- Drives the rotor of a toy quadcopter through a crown wheel at 4:1. The axes cross at a right angle.
- Datum: the rotor axis, measured along the motor's shaft.
- Motor shaft: 1.0 mm, knurled, ending 5 mm from the datum. The pinion must hold on it without glue.
- Crown wheel: acetal, 36 teeth, module 0.3, pressure angle 20°. Its teeth lie 5.3 to 6.1 mm from the datum. Their tips are 1.2 mm and their roots 1.9 mm from the pinion's axis.
- Room along the shaft: from the wheel's cup at 4.3 mm to the motor's stop at 8.7 mm.
- Torque 1.0 mN m, 1.7 at peak; up to 37,200 rpm, dry.
- 800,000 a year.

36 teeth at 4:1 leave 9 for the pinion. So small a gear has thin feet, so the profile is shifted outward by 0.3 module. The tip radius becomes 0.3 × (4.5 + 1 + 0.3) = 1.74 mm, which clears the wheel's roots by 0.16.

PA6 runs dry against acetal, and injection moulding gives finished teeth at this volume. The gate sits on an end face, clear of the flanks.

At peak the tooth force is 1.7 / 1.35 = 1.26 N. If one tooth takes it all at its tip, over the wheel's 0.8 mm face, the foot sees about 31 MPa. Moist nylon bears that, but without much to spare.

The bore is 0.98 mm, a press fit on the knurl. A length of 3.5 mm covers the wheel's teeth with some over at both ends, and gives the press fit its grip.

The part in CadQuery (millimetres):

```python
"""Pinion. Its axis is z. z = 0 is the end toward the motor, 8.3 mm from the rotor axis; the other end is 4.8 mm from it."""

from math import acos, cos, pi, radians, sin, tan
import cadquery as cq

MODULE = 0.3
PINION_TEETH = 9
SHIFT = 0.3
PRESSURE = 20
PINION_L = 3.5
PINION_BORE = 0.98
PINION_TIP_R = MODULE * (PINION_TEETH / 2 + 1 + SHIFT)
PITCH_R = MODULE * PINION_TEETH / 2
BASE_R = PITCH_R * cos(radians(PRESSURE))


def half_tooth(r):
    """Half the angle that a pinion tooth takes at radius r."""
    a, a0 = acos(min(BASE_R / r, 1)), radians(PRESSURE)
    return (pi / 2 + 2 * SHIFT * tan(a0)) / PINION_TEETH + (tan(a0) - a0) - (tan(a) - a)


root = MODULE * (PINION_TEETH / 2 - 1.25 + SHIFT)
radii = [BASE_R + (PINION_TIP_R - BASE_R) * k / 4 for k in range(5)]
at = lambda r, a: (r * cos(a), r * sin(a))
foot = half_tooth(BASE_R)

profile = cq.Workplane("XY").moveTo(*at(BASE_R, -foot))
for k in range(PINION_TEETH):
    mid, step = 2 * pi * k / PINION_TEETH, 2 * pi / PINION_TEETH
    rise, fall = ([at(r, mid + s * half_tooth(r)) for r in radii] for s in (-1, 1))
    profile = (
        profile.spline(rise[1:], includeCurrent=True)
        .lineTo(*fall[-1])
        .spline(fall[-2::-1], includeCurrent=True)
        .lineTo(*at(root, mid + foot))
        .lineTo(*at(root, mid + step - foot))
        .lineTo(*at(BASE_R, mid + step - foot))
    )

result = profile.close().moveTo(0, 0).circle(PINION_BORE / 2).extrude(PINION_L)
```
